Design the stand-off between a float and the frame of a hand-carried underwater vehicle. The float is a 6061 aluminium tube, 75 mm outside with a 2 mm wall. It is dry inside at 0.5 MPa outside pressure, so nothing may pierce it. Measured from the float's axis, the frame ring's flat seat lies 48 mm away. The seat is 10 mm wide along the float and 17.9 mm long across it. An M4 screw comes through the middle of the seat, square to it, and stands 6.8 mm proud. Two of these parts hold each float, 140 mm apart. Someone will lift the whole 4.6 kg by one float, which puts about 23 N on each. Sea water. Annual need: 160.

The float may not be pierced, so the post is welded to its skin and takes the frame's screw in its other end. It is 6061-T6, to match the tube for welding.

A 16 mm bar is turned and its top coped to the tube's 37.5 mm radius, so the weld has a close joint all round. The diameter stays within the seat's 17.9 mm length. From foot to saddle it measures 48 − 37.5 = 10.5 mm at the centre, and about 0.9 more at the flanks.

The M4 thread runs right through, which is simpler than a blind hole. The screw fills 6.8 mm of it and stops 3.7 mm short of the tube. At 23 N the thread is hardly loaded. A 0.4 mm chamfer keeps the foot's edge from marking the ring.

The model, in OpenSCAD:

```openscad
// Float post. z = 0 is the foot, on the ring's seat; z points to the float, which lies along y.
// RING_SEAT and FLOAT_R are measured from the frame ring's centre, so the seat is 127.5 - 79.5 = 48 from the float's axis.

$fn = 96;

EDGE = 0.4;
RING_SEAT = 79.5;
FLOAT_R = 127.5;
FLOAT_D = 75;
POST_D = 16;
POST_L = FLOAT_R - FLOAT_D / 2 - RING_SEAT;

bore = 4;
eps = 0.01;

// Round bar standing on z = 0, with its foot chamfered.
module bar(d, length) {
    rotate_extrude()
        polygon([
            [0, 0],
            [d / 2 - EDGE, 0],
            [d / 2, EDGE],
            [d / 2, length],
            [0, length]
        ]);
}

module post(d, length, cope_d) {
    difference() {
        bar(d, length + d / 2);

        // cope for the float
        translate([0, 0, length + cope_d / 2])
            rotate([90, 0, 0])
                cylinder(d = cope_d, h = 2 * d, center = true, $fn = 360);

        translate([0, 0, -eps])
            cylinder(d = bore, h = length + d / 2 + 2 * eps);
    }
}

post(POST_D, POST_L, FLOAT_D);
```
